Work of up to 2,500 kg is bolted to a round face, 800 mm across, that turns on a machine table's spindle in coolant and chips. From the top of the spindle's 560 mm head (z 0), sixteen M16 threads lie on circles of 375 and 520, eight on each from 0 degrees, and two 20 mm dowels at radius 260, at 56.25 and 213.75 degrees; a fixed plate lies below at z -20, with a lip from radius 308 to 316 that rises to z -14, and the work face may stand up to 80 above the head. Fixtures use 18 mm T-slots to DIN 650, a 165 mm centre sleeve with a 215 x 16 flange drops in flush on six M8 (circle 188), the drive gives 8,000 N m at peak, and the yearly need is 20.

A heavy, flat plate with slots asks for grey iron: it is stiff, damps the cut and mills well. It is sand-cast, milled from both sides, and its register and work face are ground.

The face stands 70 above the spindle's head. Eight radial T-slots start at 22.5 degrees, midway between the screws, and run out through the rim so that nuts slide in from outside. They go 32 deep and leave 38 of iron over the groove in the underside. That groove also takes the fixed plate's lip, which makes a labyrinth against coolant. The plate reaches 18 down round the spindle's head and centres on it.

Sixteen M16 screws at 110 kN and a friction of 0.12 hold 47 kN m, far above 8,000 N m. Their heads are sunk 30, below the work. Four shallow ring grooves, from 280 to 730 across, help to centre work, and four M20 threads in the rim take lifting eyes.

The model, in build123d:

```python
"""Faceplate. Here z = 0 is the top of the fixed plate, and the top of the spindle's head is at z = 20. No cutter reaches the mouths of the T-slots in the rim: they are deburred by hand."""

import math
from typing import NamedTuple
from build123d import *

GAP = 2
FACEPLATE_D = 800
FACE_H = 90
SLOT_W, SLOT_THROAT, SLOT_UNDER_W, SLOT_UNDER_H = 18, 20, 30, 12  # T-slots to DIN 650, for M16 nuts
SLOTS, SLOT_START, SLOT_END = 8, 22.5, 149
RINGS, RING_W, RING_DEPTH = (280, 430, 580, 730), 4, 2
BREAK = 0.5
HEAD_R = 280
HEAD_Z = 20
LIP_R = (308, 316)
SLEEVE_FLANGE_D = 215
SLEEVE_FLANGE_T = 16
SLEEVE_D = 165
PITCH = {3: 0.5, 4: 0.7, 5: 0.8, 6: 1, 8: 1.25, 10: 1.5, 12: 1.75, 16: 2, 20: 2.5, 24: 3}
CLEARANCE = {3: 3.2, 5: 5.5, 6: 6.6, 8: 9, 10: 11, 12: 13.5, 16: 17.5, 20: 22}
COUNTERBORE = {5: 10, 6: 11, 8: 15, 10: 18, 12: 20, 16: 26, 20: 33}
DOWN = (0, 0, -1)


class Holes(NamedTuple):
    """A pattern of like holes: their mouths, the way into the metal (None: toward the Z axis), the drill and its depth. edge: the chamfer of a counterbore's mouth."""
    at: list
    way: tuple
    d: float
    depth: float
    through: bool = False
    flat: bool = False
    ream: bool = False
    tap: float = 0
    pitch: float = 0
    thread: float = 0
    bore: float = 0
    sunk: float = 0
    sink: float = 0
    edge: float = 0

    def ways(self):
        return [Vector(self.way or (-x, -y, 0)).normalized() for x, y, _ in self.at]

    def seats(self):
        """Where a screw's head bears, with Z out of the hole."""
        return [Location(Plane(Vector(p) + way * self.sunk, z_dir=-way)) for p, way in zip(self.at, self.ways())]


def tapped(at, way, m, thread, pitch=None, through=False, **more):
    pitch = pitch or PITCH[m]
    return Holes(at, way, round(m - pitch, 1), thread if through else thread + math.ceil(2.5 * pitch), through, tap=m, pitch=pitch, thread=thread, **more)


def clear(at, way, m, thick, sunk=0, **more):
    return Holes(at, way, CLEARANCE[m], thick, True, bore=COUNTERBORE[m] if sunk else 0, sunk=sunk, **more)


def reamed(at, way, d, depth, through=False, **more):
    return Holes(at, way, d, depth, through, ream=True, sink=d + 1, **more)


def polar(r, angle):
    return r * math.cos(math.radians(angle)), r * math.sin(math.radians(angle))


def circle(d, count, start=0, centre=(0, 0)):
    return [(centre[0] + x, centre[1] + y) for x, y in (polar(d / 2, start + 360 * k / count) for k in range(count))]


def on_z(points, z):
    return [(x, y, z) for x, y in points]


FACE_BOLTS = circle(375, 8) + circle(520, 8)
FACE_DOWELS = [polar(260, 56.25), polar(260, 213.75)]  # they fit one way only
SLEEVE_BOLTS = circle(188, 6, 52.5)
LIFTING = circle(FACEPLATE_D, 4, 45)


def bevelled(profile):
    """The corners of a profile; a third number chamfers that corner."""
    out = []
    for before, corner, after in zip(profile[-1:] + profile[:-1], profile, profile[1:] + profile[:1]):
        if len(corner) == 2:
            out.append(corner)
            continue
        for other in (before, after):
            share = corner[2] / math.dist(corner[:2], other[:2])
            out.append((corner[0] + (other[0] - corner[0]) * share, corner[1] + (other[1] - corner[1]) * share))
    return out


def half_section(profile):
    with BuildSketch(Plane.XZ) as section:
        with BuildLine():
            Polyline(*bevelled(profile), close=True)
        make_face()
    return section.sketch


def drill(*patterns):
    for h in patterns:
        r, end = h.d / 2, -h.depth - (0.5 if h.through else 0)
        profile = [(0, 0)] + ([(h.bore / 2 + h.edge, 0)] if h.edge else []) + ([(h.bore / 2, -h.edge), (h.bore / 2, -h.sunk)] if h.bore else [])
        mouth = (h.tap or h.d) / 2
        profile += [(h.sink / 2, 0), (mouth, mouth - h.sink / 2)] if h.sink and not h.bore else [(mouth, -h.sunk)]
        if h.tap and h.through:
            r = mouth
        elif h.tap:
            profile += [(mouth, -h.thread), (r, -h.thread)]
        profile += [(r, end), (0, end - (0 if h.through or h.flat else 0.3 * h.d))]
        tool = Solid.revolve(half_section(profile).face(), 360, Axis.Z)
        add([Plane(p, z_dir=-way).location * tool for p, way in zip(h.at, h.ways())], mode=Mode.SUBTRACT)


def underside(r, groove_r, groove_z):
    """From the spindle's register out to the rim, past the groove that the labyrinth's lip stands in"""
    return [(HEAD_R, HEAD_Z), (HEAD_R, GAP, 1), (LIP_R[0] - 7, GAP), (LIP_R[0] - 7, groove_z), (groove_r, groove_z), (groove_r, GAP), (r, GAP, 1)]


FACEPLATE = [(SLEEVE_D / 2, HEAD_Z), *underside(FACEPLATE_D / 2, 375, HEAD_Z), (FACEPLATE_D / 2, FACE_H, 1), (SLEEVE_FLANGE_D / 2, FACE_H, BREAK),
             (SLEEVE_FLANGE_D / 2, FACE_H - SLEEVE_FLANGE_T), (SLEEVE_D / 2, FACE_H - SLEEVE_FLANGE_T, 1)]
FACE_SCREWS = clear(on_z(FACE_BOLTS, FACE_H), DOWN, 16, FACE_H - HEAD_Z, 30, edge=BREAK)
FACEPLATE_HOLES = [FACE_SCREWS, reamed(on_z(FACE_DOWELS, FACE_H), DOWN, 20, FACE_H - HEAD_Z, True, bore=26, sunk=30, edge=BREAK),
                   tapped(on_z(SLEEVE_BOLTS, FACE_H - SLEEVE_FLANGE_T), DOWN, 8, 16), tapped(on_z(LIFTING, FACE_H / 2), None, 20, 35)]

with BuildPart() as plate:
    revolve(half_section(FACEPLATE), Axis.Z)
    for d in RINGS:
        wall = [(RING_W / 2, -RING_DEPTH), (RING_W / 2, -BREAK), (RING_W / 2 + BREAK, 0)]
        revolve(half_section([(d / 2 + side * r, FACE_H + z) for side in (1, -1) for r, z in wall[::side]]), Axis.Z, mode=Mode.SUBTRACT)
    with BuildSketch(Plane.XY.offset(FACE_H)):
        with PolarLocations(FACEPLATE_D / 2, SLOTS, SLOT_START):
            SlotCenterToCenter(FACEPLATE_D - 2 * SLOT_END, SLOT_W + 2 * BREAK)
    extrude(amount=-2 * BREAK, taper=45, mode=Mode.SUBTRACT)
    for width, top, depth in ((SLOT_W, FACE_H, SLOT_THROAT), (SLOT_UNDER_W, FACE_H - SLOT_THROAT, SLOT_UNDER_H)):
        with BuildSketch(Plane.XY.offset(top)):
            with PolarLocations(FACEPLATE_D / 2, SLOTS, SLOT_START):
                SlotCenterToCenter(FACEPLATE_D - 2 * SLOT_END, width)
        extrude(amount=-depth, mode=Mode.SUBTRACT)
    drill(*FACEPLATE_HOLES)

result = plate.part
```
